A toy quadcopter finds obstacles with four infrared lamps and one receiver in a small head, and this is the head's upper half; 200,000 are needed a year. From the head's axis and the seam with the lower half (z = 0), that half measures 25.6 × 23.6 mm with round cheeks out to y ±13.6, and its circuit board's top lies at z −2.2. The 3 mm lamps lie in the seam plane, looking out along ±x and ±y; the 5 mm receiver stands on the axis with a 5.8 mm collar up to z 1.5 and its dome ending at z 9.1, and must not see the lamps directly. Screws of 1.7 mm come up through the board at (4.6, 4.6) and (−4.6, −4.6) to z 2.4, and flat windows fit against the ends at x ±12.8.

The receiver listens for weak echoes, so light straight from a lamp would drown them. A tube from the roof down to the board walls it off. Its 6.1 mm bore clears the receiver's 5.8 mm collar, and the dome looks out through a 5.2 mm hole in the roof.

The lamps lie in the seam, so this half has half-round notches of 3.15 mm, and the lower half closes them. No side cores are needed, and the lamps can stay soldered to the board as the cover comes down.

Two 3.8 mm bosses also stand on the board and clamp it; the screws bite 4.6 mm into them. A rib set at 45° ties both bosses to the tube. The roof is 6.5 mm above the seam, the walls are 1.1 mm, and the ends are almost upright so that the windows lie flat. Moulded ABS suits the fine detail and the volume. It must be pigmented with carbon black: pale or merely dyed ABS lets infrared light through, and the tube would then not shade the receiver.

The part in CadQuery (millimetres):

```python
"""Turret cover. The head's axis is x = y = 0; the seam, the brief's z = 0, lies at z = 58.5 here."""

import math
import cadquery as cq

RIB_DRAFT = 0.6
PILOT = 1.35
BOSS_D = 3.8
RIB = 1.2
TURRET_WALL = 1.1
HEAD_SEAM = 58.5
HEAD_TOP = 65
HEAD_HALF_LENGTH, HEAD_HALF, HEAD_FLAT, HEAD_BEVEL, HEAD_GROOVE_Y = 12.8, 11.8, 9.2, 2.6, 8.1
CHEEK_D, CHEEK_Y, CHEEK_HEIGHT = 22.6, 2.3, 3.4
EMITTER_D = 3
RECEIVER_D = 5
HEAD_SCREWS, SHADE_D = [(4.6, 4.6), (-4.6, -4.6)], 6.1  # bore of the tube that shades the receiver from the emitters
TURRET_BOARD_Z = 55.5
THIN_BOARD = 0.8


def pair(x, y):
    return [(x, -y), (x, y)]


def lean(height):
    return abs(height) * math.tan(math.radians(RIB_DRAFT))


def turned(profile, at=(0, 0)):
    """A profile of (radius, z) revolved about an upright axis."""
    return cq.Workplane("XZ", origin=(*at, 0)).polyline(profile).close().revolve(360, (0, 0, 0), (0, 1, 0))


def post(at, d, z0, z1):
    """A round post that widens towards z1."""
    return turned([(0, z0), (d / 2, z0), (d / 2 + lean(z1 - z0), z1), (0, z1)], at)


def pilot(at, d, mouth, end):
    """A blind hole for a self-tapping screw, with its lead-in."""
    r = d / 2 + 0.02
    return turned([(0, mouth), (r + 0.2, mouth), (r, mouth + 0.3), (r - lean(end - mouth), end), (0, end)], at)


def head_skin(wall=0.0):
    """The upper half of the turret's head."""
    height, start = HEAD_TOP - HEAD_SEAM, -1.0 if wall else 0.0
    bevel, top = height - HEAD_BEVEL - 0.4 * wall, height - wall
    half_length = HEAD_HALF_LENGTH - wall
    skin = (
        cq.Workplane("XY", origin=(0, 0, HEAD_SEAM + start))
        .rect(2 * half_length, 2 * (HEAD_HALF - wall))
        .workplane(offset=bevel - start)
        .rect(2 * (half_length - 0.05), 2 * (HEAD_HALF - wall - 0.2))
        .workplane(offset=top - bevel)
        .rect(2 * (half_length - 0.09), 2 * (HEAD_FLAT - 0.45 * wall))
        .loft(ruled=True)
    )
    r = CHEEK_D / 2 - wall
    z0 = HEAD_SEAM + start
    z1 = HEAD_SEAM + CHEEK_HEIGHT - 0.7 * wall
    z2 = HEAD_SEAM + CHEEK_HEIGHT + 1.1 - wall
    for at in pair(0, CHEEK_Y):
        skin = skin.union(turned([(0, z0), (r, z0), (r - 0.15, z1), (r - 3, z2), (0, z2)], at))
    return skin


board_top = TURRET_BOARD_Z + THIN_BOARD
cover = head_skin().cut(head_skin(TURRET_WALL))
for plane, start in (("YZ", (-20, 0, HEAD_SEAM)), ("XZ", (0, 20, HEAD_SEAM))):
    cover = cover.cut(cq.Workplane(plane, origin=start).circle((EMITTER_D + 0.15) / 2).extrude(40))
cover = cover.cut(
    cq.Workplane("XY", origin=(0, 0, HEAD_SEAM)).circle((RECEIVER_D + 0.2) / 2).extrude(HEAD_TOP - HEAD_SEAM)
)
cover = cover.cut(
    cq.Workplane("XY", origin=(0, 0, HEAD_TOP - 0.2)).pushPoints(pair(0, HEAD_GROOVE_Y)).rect(30, 0.7).extrude(0.2)
)

# Screw bosses, tied to the tube that stands on the board and walls the receiver off from the emitters
roof = HEAD_TOP - TURRET_WALL
for at in HEAD_SCREWS:
    cover = cover.union(post(at, BOSS_D, board_top, roof))
cover = cover.union(post((0, 0), SHADE_D + 2 * TURRET_WALL, board_top, roof))
length, spread = math.dist(*HEAD_SCREWS), 2 * lean(roof - board_top)
rib = (
    cq.Workplane("XY", origin=(0, 0, board_top))
    .rect(length, 2 * RIB)
    .workplane(offset=roof - board_top)
    .rect(length + spread, 2 * RIB + spread)
    .loft(ruled=True)
    .rotate((0, 0, 0), (0, 0, 1), 45)
)
cover = cover.union(rib)
cover = cover.cut(
    turned([
        (0, board_top),
        (SHADE_D / 2 + 0.3, board_top),
        (SHADE_D / 2, board_top + 0.3),
        (SHADE_D / 2 - lean(roof - board_top), roof),
        (0, roof),
    ])
)
for at in HEAD_SCREWS:
    cover = cover.cut(pilot(at, PILOT, board_top, HEAD_TOP - TURRET_WALL - 0.3))

result = cover
```
